On the right of a welding robot's elbow is a wiring room. Its cover also carries the plugs, so that the wiring comes away with it. Sealing is IP54, among spatter and knocks. 400 a year.

Datum: the joint face, x forward from its rear edge, y up from the room's centre line, z outward.

- Housing landing: 146 mm long, 118 mm high, rear corners of 14 mm radius and a rounded front. M4 threads at (15, ±45), (112, ±46) and (133, 0), with a 1 mm gasket.
- Harness: two cables in a 28 mm sleeve arrive from the rear at y −20, z 15.5, and pass a rubber grommet. Keep a second, equal entry at y +20, which a blind grommet closes until it is used.
- Cable clamp, 14 × 50 × 19 mm: M4 × 25 screws at (38, −36) and (38, 0).
- Plug block, 30 × 40 × 20 mm: M4 × 10 screws through 3 mm ears at (84, −38) and (84, 18).

Neither may reach past the joint face.

Posts, screw bosses and two entries in one deep shell suit a casting. At 400 a year a sand pattern is enough, and A356 is light and takes knocks. Walls are 4 mm, and the sides lean in by 6 mm, which lets the pattern draw easily.

The cover is 36 mm high. Four posts hang from its roof and end 24 mm above the joint face. With the 20 mm block and the 19 mm clamp on them, 4 and 5 mm remain inside the cover; the clamp's screw heads take 4 of those 5. The tapped holes are blind and leave 1.6 mm of roof or more, so they open no path for water.

Both entries are U-shaped notches about 30 mm wide, open at the joint face. Grommet and harness drop in sideways, with nothing to thread.

The five M4 screws bear 16 mm above the joint, in recesses open to the side, so they needn't be as long as the cover is high. Only the joint face is milled. Apart from its holes, the rest stays as cast, under paint.

CAD program (FreeCAD, mm):

```python
"""Junction cover. The brief's datum lies at (138, 200, 0) here; the axes point the same way."""

import math
import FreeCAD as App
import Part
from FreeCAD import Vector

ELBOW_OFFSET = 200
STOCK = 3  # machining allowance on castings
# M4 screws
SIZE = 4
PITCH = 0.7
TAP_DRILL = 3.3
CLEARANCE = 4.5
COUNTERBORE = 8
DRILL_POINT = 140


def wrap(discs, inset=0, z=0):
    """The outline that a band makes round (x, y, radius) discs, anticlockwise."""
    discs = [(Vector(x, y, z), r - inset) for x, y, r in discs]
    pairs = list(zip(discs, discs[1:] + discs[:1]))
    normals = [math.atan2(b.y - a.y, b.x - a.x) - math.acos((r - s) / (b - a).Length) for (a, r), (b, s) in pairs]
    edges = []
    for ((a, r), (b, s)), leave, then in zip(pairs, normals, normals[1:] + normals[:1]):
        sweep = (then - leave) % (2 * math.pi)
        arc = [b + Vector(math.cos(leave + sweep * f), math.sin(leave + sweep * f), 0) * s for f in (0, 0.5, 1)]
        start = a + Vector(math.cos(leave), math.sin(leave), 0) * r
        edges += [Part.LineSegment(start, arc[0]).toShape(), Part.Arc(*arc).toShape()]
    return Part.Wire(edges)


def drafted(discs, levels, at=None, crown=0):
    """A solid through one outline at several (height, inset) levels; crown rounds the edge of the last."""
    solid = Part.makeLoft([wrap(discs, inset, z) for z, inset in levels], True, True)
    if crown:
        top = levels[-1][0]
        solid = solid.makeFillet(crown, [e for e in solid.Edges if all(abs(v.Z - top) < 1e-4 for v in e.Vertexes)])
    if at:
        solid.Placement = at
    return solid


SLEEVE = 28
JUNCTION = [(152, -156, 14), (152, -244, 14), (250, -237, 22), (262, -200, 22), (250, -163, 22)]
JUNCTION_LID = 36
JUNCTION_SCREWS = [(x, ELBOW_OFFSET + y) for x, y in ((153, 45), (153, -45), (250, 46), (250, -46), (271, 0))]
JUNCTION_GRIP, JUNCTION_SUNK = 16, 22
COVER_WALL = 4
JUNCTION_OUTLINE = [(x, -y, r) for x, y, r in JUNCTION[::-1]]
JUNCTION_POSTS = 24  # height of the posts' ends over the cover's joint face
JUNCTION_BLOCK_AT = (222, ELBOW_OFFSET - 10)
JUNCTION_INLET = (JUNCTION[0][0] - JUNCTION[0][2], ELBOW_OFFSET - 20, SLEEVE / 2 + 1.5)
SPARE_INLET = 40
TRUNK_CLAMP_AT = (176, JUNCTION_INLET[1] + 2)  # takes the cables' pull off the plug block
# x, y and the screw's reach into the post
JUNCTION_POST_HOLES = [(JUNCTION_BLOCK_AT[0], JUNCTION_BLOCK_AT[1] + y, 10 - 3) for y in (-28, 28)]
JUNCTION_POST_HOLES += [(TRUNK_CLAMP_AT[0], TRUNK_CLAMP_AT[1] + y, 25 - 19) for y in (-18, 18)]
JUNCTION_NOTCHES = [App.Placement(Vector(x, y, 0), App.Rotation(Vector(0, 0, 1), a))
                    for (x, y), a in zip(JUNCTION_SCREWS, (90, -90, 75, -75, 0))]  # open each screw's recess to the side


def dish(outline, height, lean, crown, posts, wall=COVER_WALL):
    """A cover as cast, with stock on its joint face."""
    room = drafted(outline, [(-STOCK - 1, wall), (height - wall, wall + lean)], crown=max(crown - wall, 2))
    room = room.cut(posts)
    return drafted(outline, [(-STOCK, -0.1), (height, lean)], crown=crown).cut(room)


def junction_inlets():
    """The notch through which the harness comes in, and the spare one."""
    x, y, z = JUNCTION_INLET
    along_x = App.Rotation(Vector(0, 1, 0), 90)
    return [drafted([(-z, 0, SLEEVE / 2 + 1), (10, 0, SLEEVE / 2 + 2)], [(-12, 0), (16, 0)],
                    App.Placement(Vector(x, y + dy, 0), along_x)) for dy in (0, SPARE_INLET)]


def junction_cover_casting():
    posts = [Part.makeCone(5, 6, JUNCTION_LID - JUNCTION_POSTS, Vector(x, y, JUNCTION_POSTS))
             for x, y, reach in JUNCTION_POST_HOLES]
    posts += [drafted([(0, 0, 8), (14, 0, 8)], [(-STOCK - 2, 0), (JUNCTION_LID, -1)], at) for at in JUNCTION_NOTCHES]
    recesses = [drafted([(0, 0, 4.5), (16, 0, 4.5)], [(JUNCTION_GRIP + 2, 0), (JUNCTION_LID + 1, -0.5)], at)
                for at in JUNCTION_NOTCHES]
    return dish(JUNCTION_OUTLINE, JUNCTION_LID, 6, 3, posts).cut(junction_inlets() + recesses)


def clear():
    """Clearance holes and counterbores for screws."""
    holes = []
    for x, y in JUNCTION_SCREWS:
        holes.append(Part.makeCylinder(CLEARANCE / 2, JUNCTION_GRIP, Vector(x, y, 0)))
        holes.append(Part.makeCylinder(COUNTERBORE / 2, JUNCTION_SUNK, Vector(x, y, JUNCTION_GRIP)))
    return holes


def tap():
    """Tapped holes for screws, with the tapping drill's run-out."""
    core = TAP_DRILL / 2
    point = core / math.tan(math.radians(DRILL_POINT / 2))
    holes = []
    for x, y, reach in JUNCTION_POST_HOLES:
        thread_end = JUNCTION_POSTS + reach + 2 * PITCH
        drill_end = JUNCTION_POSTS + reach + 4 * PITCH
        holes.append(Part.makeCylinder(SIZE / 2, thread_end - JUNCTION_POSTS, Vector(x, y, JUNCTION_POSTS)))
        holes.append(Part.makeCylinder(core, drill_end - thread_end, Vector(x, y, thread_end)))
        holes.append(Part.makeCone(core, 0, point, Vector(x, y, drill_end)))
    return holes


# mill the joint face, then drill
cover = junction_cover_casting().cut(Part.makeBox(180, 160, 10, Vector(120, 120, -10)))
cover = cover.cut(clear())
cover = cover.cut(tap())

result = cover.removeSplitter()
Part.show(result)
```
